A rotary table's drive shaft runs in a unit of its own, which bolts to the housing from below. Design the unit's body. Heights are from the housing's underside.

- Housing: a slot 49 mm wide and 49.4 mm long, 60 mm deep; four M5 threads, 11 mm deep, on 36 × 46 mm. The body must slide 0.2 mm either way before it is clamped, and seal in the slot.
- Two tapered roller bearings of class P5, 42 mm outside (0 to −0.009 mm): the backs of their outer rings at 15 and 41.5 mm. The load reverses, up to 1.1 kN, and the body runs up to 20 K warmer than at assembly.
- Shaft seal 25 × 45 × 7 mm, from −9 to −2 mm. Below it turns a 32 mm locknut.
- Motor adapter: seat at −59 mm, 47.5 mm H7 bore, four M4 screws on 48 × 35 mm.
- Low mass. Yearly need: 800.

Low mass points to aluminium, and the reversing load then decides the bearing fits. The cup seats are 41.963 to 41.979 mm, at least 0.012 mm tight. Warming by 20 K takes away about 0.010 mm, so the cups still can't shift.

The body is milled from 6061-T6 as a 58 mm square block, 59 mm high, with a round nose 58 mm long on top. Nose, flange face and both cup seats are then turned in one chucking, so the shaft stands square to the housing. The nose is 48.94 mm across, which leaves 0.06 mm to slide in. Its O-ring groove sits over the 36 mm shoulder between the cups, where the wall is thickest.

The M5 screws go up through 6 mm holes, wide enough for the 0.2 mm of travel. They are sunk 48 mm deep, so that short M5 × 20 screws will do. A spigot 3 mm high centres the adapter, and a 45.4 mm chamber gives the locknut room.

The part in build123d (millimetres):

```python
"""Input block: z = 0 on its lower face, 59 mm below the housing's underside.

BLOCK_Z, TABLE_Z and the heights worked out from TABLE_Z count from under the housing's feet, 1 mm below its underside.
"""

from build123d import *

PITCH = {2: 0.4, 2.5: 0.45, 3: 0.5, 4: 0.7, 5: 0.8, 6: 1, 8: 1.25}  # ISO metric coarse
EDGE = 0.5  # edge break and lead-in
SMALL_EDGE = 0.3
FINE_EDGE = 0.2
PILOT_PLAY = 0.02  # off each spigot, in an H7 bore
GEAR_FACE, PINION_FACE = 12, 14
INPUT_SEAL = (25, 45, 7)
FOOT_H = 1
SLIDE_PLAY = 0.06
TABLE_Z = 73
INPUT_BEARING = (20, 42, 15, 12, 14, 16, 9)  # 32004, back to back
INPUT_BORE, INPUT_OD, INPUT_W = INPUT_BEARING[:3]
INPUT_CUP_SEAT_D = INPUT_OD - 0.03
MESH_Z = TABLE_Z - GEAR_FACE / 2
PINION_Z = MESH_Z - PINION_FACE / 2
BLOCK, BLOCK_H, BLOCK_R = 58, 59, 2.5
NOSE_SLOT_W, NOSE_H, INPUT_SHOULDER_D = 49, 58, 36
BLOCK_SPIGOT_D, BLOCK_SPIGOT_H = 47.5, 3
CHAMBER_D, INPUT_SEAL_TOP = 45.4, 57
BLOCK_SCREWS, BLOCK_SCREW_CLEAR, BLOCK_SCREW_SINK = (36, 46), 6, 9.2
BLOCK_SCREW_SUNK = 48
O_RING_Z = 92
O_GROOVE_W = 3.4
O_GROOVE_DEPTH = 1.9
NOSE_D = NOSE_SLOT_W - SLIDE_PLAY
BLOCK_Z = FOOT_H - BLOCK_H
NOSE_TOP = BLOCK_H + NOSE_H
SHAFT_COLLAR_H = 2.5
SPACER_H = 26.5
NOSE_BEARING_TOP = PINION_Z - SHAFT_COLLAR_H
SPACER_Z = NOSE_BEARING_TOP - INPUT_W - SPACER_H
ADAPTER_SCREWS = (48, 35)
ADAPTER_SCREW_DEPTH = 10


def drilled_depth(thread, depth):
    """The tap drill goes two pitches past the thread."""
    return depth + 2 * PITCH[thread]


def tap_drill(thread):
    return round(thread - PITCH[thread], 2)


def blind_hole(d, depth, lead_in=0):
    """A hole down from each current location."""
    down = (Align.CENTER, Align.CENTER, Align.MAX)
    Cylinder(d / 2, depth, align=down, mode=Mode.SUBTRACT)
    if lead_in:
        Cone(d / 2, d / 2 + lead_in, lead_in, align=down, mode=Mode.SUBTRACT)


def tapped_hole(thread, depth, lead_in=0):
    blind_hole(thread, depth, lead_in)
    blind_hole(tap_drill(thread), drilled_depth(thread, depth))


def underside(z):
    """A work plane that looks down, with the product's x."""
    return Plane(origin=(0, 0, z), x_dir=(1, 0, 0), z_dir=(0, 0, -1))


def block_bore():
    """The stepped bore as (radius, z) from the lower end up."""
    chamber, seal, seat, shoulder = CHAMBER_D / 2, INPUT_SEAL[1] / 2, INPUT_CUP_SEAT_D / 2, INPUT_SHOULDER_D / 2
    seal_from, low = INPUT_SEAL_TOP - INPUT_SEAL[2] - 1, SPACER_Z - BLOCK_Z
    return [(chamber + FINE_EDGE, -BLOCK_SPIGOT_H), (chamber, FINE_EDGE - BLOCK_SPIGOT_H), (chamber, seal_from - 1), (seal, seal_from), (seal, INPUT_SEAL_TOP),
            (seat + SMALL_EDGE, INPUT_SEAL_TOP), (seat, INPUT_SEAL_TOP + SMALL_EDGE), (seat, low), (shoulder, low),
            (shoulder, low + SPACER_H), (seat, low + SPACER_H), (seat, NOSE_TOP - EDGE), (seat + EDGE, NOSE_TOP)]


with BuildPart() as block:
    with BuildSketch():
        RectangleRounded(BLOCK, BLOCK, BLOCK_R)
    extrude(amount=BLOCK_H)
    chamfer(block.edges().group_by(Axis.Z)[0], SMALL_EDGE)
    with BuildSketch(Plane.XY.offset(BLOCK_H)):
        Circle(NOSE_D / 2)
    extrude(amount=NOSE_H)
    chamfer(block.edges().group_by(Axis.Z)[-1], 2 * EDGE)
    with BuildSketch():
        Circle((BLOCK_SPIGOT_D - PILOT_PLAY) / 2)
    extrude(amount=-BLOCK_SPIGOT_H)
    chamfer(block.edges().group_by(Axis.Z)[0], EDGE)
    with BuildSketch(Plane.XZ):  # the bore, and the O-ring's groove
        Polygon((0, -BLOCK_SPIGOT_H), *block_bore(), (0, NOSE_TOP), align=None)
        with Locations((NOSE_D / 2, O_RING_Z)):
            Rectangle(2 * O_GROOVE_DEPTH, O_GROOVE_W)
    revolve(axis=Axis.Z, mode=Mode.SUBTRACT)
    with Locations(underside(0)):
        with GridLocations(*BLOCK_SCREWS, 2, 2):
            blind_hole(BLOCK_SCREW_CLEAR, BLOCK_H)
            blind_hole(BLOCK_SCREW_SINK, BLOCK_SCREW_SUNK)
        with GridLocations(*ADAPTER_SCREWS, 2, 2):
            tapped_hole(4, ADAPTER_SCREW_DEPTH)

result = block.part
```
